- Body of a flail rotor at 2,870 rpm, carrying 29 N m.
- Datum: rotor axis and its middle. Bearings stand 540 mm out on each side; the head's side walls are 1,031 mm apart inside.
- Each end is closed by a disc with a 10 mm thick rim outside the tube and a spigot of 79.9 mm diameter, 8 mm long.
- Inside, a ring of 79.9 mm diameter and 12 mm width sits 343 mm out on each side. It must be welded in place, out of a torch's reach from the end.
- Twenty pairs of lugs are welded on outside. With their blades they weigh about 8 kg, evenly spread. The blades' inner ends swing 54 mm from the axis.
- Stones, wet grass. 300 a year.

Discs and rings have to centre the shafts, so the bore matters most. Cold-drawn tube comes with an 80 mm H9 bore, which takes the 79.9 mm parts without boring. I choose 90 × 5 mm in S355, which welds well. At 45 mm radius it stays 9 mm clear of the blades' inner ends.

Torque is trivial, under 1 MPa. Stiffness counts more, because the rotor turns at 48 times a second. With 18 kg of tube, lugs and blades over a 1.08 m span, the first bending frequency is about 160 Hz, well above that.

The tube is sawn to 992 mm. With the discs' rims on, that leaves almost 10 mm to each side wall.

At each ring two opposite 10 mm holes are drilled through the wall, so the rings can be plug welded from outside. Welding pulls the tube out of line, so the finished rotor is straightened, ground on its journals and balanced.

The part in CadQuery (millimetres):

```python
"""Rotor tube."""

import cadquery as cq

ROTOR_D = 90  # cold-drawn cylinder tube EN 10305-2, bore 80 H9
ROTOR_WALL = 5
ROTOR_HALF = 496
RING_X = 343
PLUG_WELD = 10


def round_tube(length, d, wall):
    return (
        cq.Workplane("YZ")
        .circle(d / 2)
        .circle(d / 2 - wall)
        .extrude(length / 2, both=True)
    )


# for the rings' plug welds
plug_welds = (
    cq.Workplane("XY")
    .pushPoints([(-RING_X, 0), (RING_X, 0)])
    .circle(PLUG_WELD / 2)
    .extrude(ROTOR_D, both=True)
)

result = round_tube(2 * ROTOR_HALF, ROTOR_D, ROTOR_WALL).cut(plug_welds)
```
